Two 6000 ball bearings (10 x 26 x 8 mm) share one 26 mm bore in a pivot housing and must sit 27 mm apart, face to face. This part keeps their outer rings apart; a separate 27 mm sleeve of 14 mm outside diameter does the same for the inner rings, and a nut clamps that one. The inner rings and sleeve rotate, while the outer rings stand still. It must slide in by hand, and 100 a year are needed.

It may touch only the outer rings, so the bore is 22.5 mm. That leaves a 1.7 mm wall bearing on the rings and more than 4 mm of air round the turning sleeve.

The outside is 25.9 mm, 0.1 mm under the housing's bore, so it drops in by hand and does not locate anything. Length is the size that matters. It is faced to 27 mm to match the inner sleeve, since a longer ring would load the balls when the nut is tightened, and a shorter one would leave play.

The ring carries little load, so 6061 turned from 28 mm bar is enough. Chamfers of 0.2 mm keep burrs off the bearing faces.

CAD program (FreeCAD, mm):

```python
"""Yaw outer spacer."""

import FreeCAD as App
import Part
from FreeCAD import Vector

YAW = dict(outside=26, spacer=27, lip_d=22.5)
SPACER_PLAY = 0.1


def sleeve(outside, bore, length, edge=0.2):
    ring = Part.makeCylinder(outside / 2, length)
    ring = ring.cut(Part.makeCylinder(bore / 2, length))
    if edge:
        ring = ring.makeChamfer(edge, [e for e in ring.Edges if isinstance(e.Curve, Part.Circle)])
    return ring


YAW_OUTER = (YAW["outside"] - SPACER_PLAY, YAW["lip_d"], YAW["spacer"])

result = sleeve(*YAW_OUTER)
Part.show(result)
```
